- The replaceable cutting blade of a hand tool for plastic tube up to 34.9 mm. It is pushed in and pulled out along y by hand.
- Datum: axis of the 5.96 mm pivot shaft, which the blade seats on but must leave freely.
- Holder: slot 1.6 mm wide, mouth at y = 27, floor at x = -6.05. A 4 mm pin backs the blade at x = 11.65, y = 22.5.
- Lock: a tooth drops through the blade, filling x = 4.6 to 7.6 and y = 18.6 to 22.6. The blade's end must lift it on the way in, by the tooth's outer face, which slopes at 33° to the blade.
- Tube: centred at y = 53, against a wall at x = -9.9. Beyond the wall is a slit 1.85 mm wide, ending at y = 79.
- Loads: 480 N on the edge at y = 53; 150 N pull along y.
- Wet use. 100,000 a year.

An edge that works wet and is pushed by hand calls for hardenable stainless steel: 420 at 54 HRC. It is blanked from strip, hardened, and ground on both faces to 1.45 mm. That leaves 0.15 mm in the holder's slot and 0.2 mm on each side in the slit.

The edge stands at x = -11.6, so it passes 1.7 mm beyond the wall and parts the tube. Each side has a 6° bevel 5.5 mm wide, then a 12.5° honed edge, 25° included.

The tang ends in a fork 6.1 mm wide, flared to find the shaft. Its end tapers at 15° to lead into the slot and, once the tooth has ridden up on it by its own slope, to lift the tooth the last 0.4 mm. The lock's eye is 4.2 × 5 mm, which gives the tooth room to drop home. At the eye, beside the backing pin, the moment is 480 × 30.5 = 14,600 N mm, or about 260 MPa, which is low for this steel. Three round holes lie toward the tip.

The model, in OpenSCAD:

```openscad
// Blade.

$fn = 96;
EPS = 0.001;

BORE = 6;
BLADE_EDGE = -11.6;
BLADE_BACK = 11.6;
BLADE_TIP = 76;
BEVEL_WIDTH = 5.5;
BLADE_HOLES = [[-0.7, 61.8, 6.2], [5.8, 53.3, 4.3], [-0.7, 71.3, 4.3]];
BLADE = 1.45;  // both faces are ground
BEVEL_ANGLE = 6;
HONE_ANGLE = 12.5;
TANG_LAND = 0.6;
TANG_TAPER = 15;
HEEL = 28;
TANG_SIDE = -6;
TANG_END = -6.5;
FORK = 6.1;
FLARE = 0.5;
EYE_AT = [6.1, 20.7];  // takes the lock hook's tooth
EYE = [4.2, 5];
EYE_RADIUS = 0.6;
BLADE_OUTLINE = [
    [BLADE_BACK, BLADE_TIP, 8],
    [BLADE_EDGE, BLADE_TIP - 0.6, 1.2],
    [BLADE_EDGE, HEEL + 1, 0.8],
    [TANG_SIDE, HEEL, 1.5],
    [TANG_SIDE, 0, 10],
    [TANG_SIDE + FLARE, TANG_END, 0.9],
    [-FORK / 2 - FLARE, TANG_END, 0.9],
    [-FORK / 2, -2, 5],
    [-FORK / 2, BORE / 2, 3],
    [FORK / 2, BORE / 2, 3],
    [FORK / 2, -2, 5],
    [FORK / 2 + 3 * FLARE, TANG_END, 1.2],
    [BLADE_BACK - 3 * FLARE, TANG_END, 1.2],
    [BLADE_BACK, -2, 5]
];

// Each grind as [x, half thickness there, angle]: the main bevel, and the honed edge.
// The honed planes cross EPS inside the outline, which leaves a clean edge.
BEVELS = [
    [BLADE_EDGE, BLADE / 2 - BEVEL_WIDTH * tan(BEVEL_ANGLE), BEVEL_ANGLE],
    [BLADE_EDGE + EPS, 0, HONE_ANGLE]
];

function xy(corner) = [corner[0], corner[1]];
function unit(v) = v / norm(v);

// The arc that rounds corner p, on the way from a to b.
function arc(a, p, b, r) =
    let (
        d = unit(p - a),
        e = unit(b - p),
        turn = atan2(cross(d, e), d * e),
        side = sign(turn),
        centre = p - d * r * tan(abs(turn) / 2) + side * r * [-d[1], d[0]],
        start = atan2(d[1], d[0]) - 90 * side,
        steps = max(1, ceil($fn * abs(turn) / 360))
    )
    [for (i = [0 : steps])
        let (angle = start + turn * i / steps)
        centre + r * [cos(angle), sin(angle)]];

// A closed outline with rounded corners.
module outline(corners) {
    n = len(corners);
    polygon([
        for (i = [0 : n - 1])
            each arc(xy(corners[(i + n - 1) % n]), xy(corners[i]),
                     xy(corners[(i + 1) % n]), corners[i][2])
    ]);
}

// The stock to grind away above a tilted plane.
module above(origin, tilt) {
    translate(origin)
        rotate(tilt)
            translate([-100, -100, 0])
                cube([200, 200, 30]);
}

module eye() {
    translate(EYE_AT)
        linear_extrude(2 * BLADE, center = true)
            offset(r = EYE_RADIUS)
                offset(delta = -EYE_RADIUS)
                    square(EYE, center = true);
}

module grinds() {
    above([0, TANG_END, TANG_LAND / 2], [TANG_TAPER, 0, 0]);  // leads into the slot
    for (b = BEVELS)
        above([b[0], 0, b[1]], [0, -b[2], 0]);
}

module blade() {
    difference() {
        linear_extrude(BLADE, center = true)
            outline(BLADE_OUTLINE);

        for (h = BLADE_HOLES)
            translate([h[0], h[1], -1])
                cylinder(d = h[2], h = BLADE + 2);
        eye();

        grinds();
        mirror([0, 0, 1])
            grinds();
    }
}

blade();
```
